Design the outermost upright of a walker's hip, which supports the free end of the servo that lifts the leg. From that servo's level shaft, the case ends 5.8 mm outward and reaches 5.8 mm up and down. Its tab screw, a 1.7 x 8 mm tapping screw, is 8.6 mm outward at shaft height, and the tab bears on the upright's face 7 mm to one side of the hip's middle plane. On right legs and left legs these are opposite faces.

The hip's floor, 14 mm wide and 7 thick, has its top 6.05 mm below the shaft and ends 8.05 mm outward, with a 3 mm dowel standing out of the middle of its end. A stalled servo loads the screw with 4.6 N. The hips are used indoors and mended by students with hand tools; eight uprights make a year's supply.

One pattern should serve both hands, so the 1.2 mm screw pilot goes right through the 14 mm width and can be used from either face. It lies 2.55 mm from the inner face, where the tab's hole falls once the post stands 0.25 mm clear of the case.

The piece is 19 mm of 14 x 7 mm spruce strip. That brings its top about level with the servo's upper side and leaves over 5 mm of wood above the pilot.

At the foot a rebate 2 mm deep and 7 mm high takes the floor's end, so a downward load bears on a shoulder as well as on the glue. A 3 mm hole, 3.5 deep, in the rebate takes the dowel and leaves 1.5 mm behind it. The floor's end, butted into the rebate, sets the pitch of the servo's two screws; the dowel keeps the post from sliding sideways.

CAD program (build123d, mm):

```python
"""Hip end post, lying on its outer face: x runs up from the foot, z toward the servo. The servo's shaft is level with x = 13.05."""

from build123d import *

CASE_LENGTH = 22.8
CASE_WIDTH = 11.6
CASE_NEAR = CASE_WIDTH / 2
CASE_FAR = CASE_LENGTH - CASE_NEAR
CASE_MID = (CASE_FAR - CASE_NEAR) / 2
CASE_BELOW = 16.6
TAB_PITCH = 28.4
TAB_SCREWS = (CASE_MID - TAB_PITCH / 2, CASE_MID + TAB_PITCH / 2)
TAPPING_PILOT = 1.2
STRIP_THICK, STRIP_WIDTH, STRIP_EDGE = 7, 14, 0.5
SERVO_PLAY = 0.25
FLOOR_PLAY = 0.5
HOUSING_DEPTH = 2
DOWEL_D = 3
DOWEL_SHALLOW = 3.5
FLOOR_TOP = -CASE_BELOW - FLOOR_PLAY
POST_X = CASE_FAR + SERVO_PLAY
LIFT_Z = FLOOR_TOP + SERVO_PLAY + CASE_WIDTH / 2
END_POST_LENGTH = 19
PILOT_EDGE = TAB_SCREWS[1] - POST_X
LOW = (Align.CENTER, Align.CENTER, Align.MIN)
FROM_END = (Align.MIN, Align.CENTER, Align.MIN)


def strip(length):
    """A length of the hip strip along x, lying on its wide face."""
    with BuildPart() as stick:
        with BuildSketch(Plane.YZ):
            RectangleRounded(STRIP_WIDTH, STRIP_THICK, STRIP_EDGE, align=(Align.CENTER, Align.MIN))
        extrude(amount=length)
    return stick.part


END_POST_HOUSINGS = [(0, STRIP_THICK, HOUSING_DEPTH)]
ALONG_Y = (0, 1, 0)
DOWN = (0, 0, -1)


def seats(housings):
    return [(((start + end) / 2, 0, STRIP_THICK - depth), DOWN, DOWEL_D, DOWEL_SHALLOW) for start, end, depth in housings]


END_POST_HOLES = [((LIFT_Z - FLOOR_TOP + STRIP_THICK, -STRIP_WIDTH / 2, STRIP_THICK - PILOT_EDGE), ALONG_Y, TAPPING_PILOT, STRIP_WIDTH)]
length = END_POST_LENGTH
housings = END_POST_HOUSINGS
holes = END_POST_HOLES

stick = strip(length)
with BuildPart() as member:
    add(stick)
    for start, end, depth in housings:
        with Locations((start, 0, STRIP_THICK - depth)):
            Box(end - start, STRIP_WIDTH, depth, align=FROM_END, mode=Mode.SUBTRACT)
    for mouth, way, d, depth in [*seats(housings), *holes]:
        with Locations(Plane(mouth, z_dir=way)):
            Cylinder(d / 2, depth, align=LOW, mode=Mode.SUBTRACT)

result = member.part
```
